- Holds one joint of a worn, unpowered spine frame against forward bending and lets it turn back freely.
- Datum: the pivot axis. Angles run counter-clockwise from rearward, in the ratchet's own frame.
- Pivot: a pressed bush, 8 mm outside and 10 mm long.
- Two cheeks, 10 mm apart, are driven through three 3 mm dowels at 7.2 mm radius and 110, 190 and 270 degrees.
- Between the cheeks, and turning with them, stands the flat foot of a link, 13.5 mm above the pivot (at 90 degrees), from 6.5 mm in front of it to 4.5 mm behind.
- The lug of a back pad or of the shoulder yoke is bolted between the cheeks too. It comes within 12.8 mm of the pivot, at 152 degrees.
- A pawl must catch every 15 degrees, on faces from 211 to 271 degrees. Its nose reaches in to 12.8 mm radius and has a 0.2 mm corner. Its hub comes within 14.4 mm of the pivot.
- A fixed stop, whose inner end is 11 mm from the pivot, needs free travel from -33 to 60 degrees and a solid face at each end.
- Load: 40 N m on one tooth.
- Dust and sweat; 20 a year.

One tooth takes everything. At about 13.5 mm radius, 40 N m is 3 kN, and the pawl's flat bears on 0.9 x 10 mm, so the face sees 330 MPa. That calls for a hardened steel, and sweat for a stainless one: 420, milled soft, hardened, then ground in the bore.

- The outside radius is 14 mm, which leaves 0.4 mm to the pawl's hub.
- Five radial faces block bending, and sloping backs let the pawl ride out. A sixth face, at 196 degrees, only ends the last back. Each tip keeps a land of 4.5 degrees, 1.1 mm, so the teeth stay stubby. The roots have 0.8 mm radius, which a small cutter can reach.
- The rest of the rim has no teeth, because the pawl never gets there.
- Above and in front of the pivot, a 14 mm rim would strike the link and the lug. The notch's upper end therefore stops at 13 mm radius, 0.9 mm under the link's foot, and from there the outline falls to a hub of 10.5 mm radius, which leaves 2 mm to the lug.
- The stop's notch goes down to 7.5 mm radius. That clears the stop and leaves 3.5 mm of steel over the bush. Its corners are rounded to 1.6 mm.
- The dowel holes are 3.1 mm, so the dowels slip in.

The model, in CadQuery:

```python
"""Ratchet. One tooth bears the joint's whole moment, so the teeth are stubby, with a wide land."""

from math import acos, cos, degrees, hypot, radians, sin
import cadquery as cq

LEAD = 0.4  # lead-in of bores and spigots
LINK_W = 10
BUSH_D = 8
RATCHET_R, HUB_R, TOOTH = 14, 10.5, 15
TOOTH_LAND, TOOTH_APEX = 4.5, 11  # the tip's land in degrees, and the radius at which face and back would meet
TOOTH_ROOT = 0.8
TEETH_FROM, TEETH_TO, RIM_FROM = 196, 286, 190  # teeth only where the pawl can reach
NOTCH_FROM = -33
NOTCH_TO = 60
NOTCH_R = 7.5
NOTCH_LUG = (13, 75)
DRIVE_PIN_R, DRIVE_PIN_ANGLES = 7.2, (110, 190, 270)


def polar(r, angle):
    return r * cos(radians(angle)), r * sin(radians(angle))


DRIVE_PINS = [polar(DRIVE_PIN_R, angle) for angle in DRIVE_PIN_ANGLES]


def tooth_gap(angle):
    """The gap ahead of one tooth: a radial face that blocks bending, and the next tooth's sloping back."""
    back = angle + TOOTH - TOOTH_LAND
    apex = polar(TOOTH_APEX, angle)
    return (
        cq.Workplane("XY")
        .polyline([polar(RATCHET_R + 1, angle), polar(RATCHET_R + 1, back), polar(RATCHET_R, back), apex])
        .close()
        .extrude(half, both=True)
        .edges("|Z")
        .edges(cq.selectors.NearestToPointSelector((*apex, 0)))
        .fillet(TOOTH_ROOT)
    )


half = LINK_W / 2

# the hub's arc runs between the tangents from the lug and from the rim
hub_from = NOTCH_LUG[1] + degrees(acos(HUB_R / NOTCH_LUG[0]))
hub_to = RIM_FROM - degrees(acos(HUB_R / RATCHET_R))
rim_to = 360 + NOTCH_FROM

ratchet = (
    cq.Workplane("XY")
    .moveTo(*polar(NOTCH_R, NOTCH_TO))
    .lineTo(*polar(NOTCH_LUG[0], NOTCH_TO))
    .lineTo(*polar(*NOTCH_LUG))
    .lineTo(*polar(HUB_R, hub_from))
    .threePointArc(polar(HUB_R, (hub_from + hub_to) / 2), polar(HUB_R, hub_to))
    .lineTo(*polar(RATCHET_R, RIM_FROM))
    .threePointArc(polar(RATCHET_R, (RIM_FROM + rim_to) / 2), polar(RATCHET_R, rim_to))
    .lineTo(*polar(NOTCH_R, NOTCH_FROM))
    .threePointArc(polar(NOTCH_R, (NOTCH_FROM + NOTCH_TO) / 2), polar(NOTCH_R, NOTCH_TO))
    .close()
    .extrude(half, both=True)
    .edges("|Z")
    .filter(lambda e: abs(hypot(e.Center().x, e.Center().y) - NOTCH_R) < 0.01)
    .fillet(1.6)
)

for angle in range(TEETH_FROM, TEETH_TO, TOOTH):
    ratchet = ratchet.cut(tooth_gap(angle))

ratchet = (
    ratchet.faces(">Z")
    .workplane(origin=(0, 0, 0))
    .hole(BUSH_D)
    .pushPoints(DRIVE_PINS)
    .hole(3.1)
    .edges("%CIRCLE")
    .filter(lambda e: abs(e.radius() - BUSH_D / 2) < 0.01)
    .chamfer(LEAD)
)

result = ratchet
```
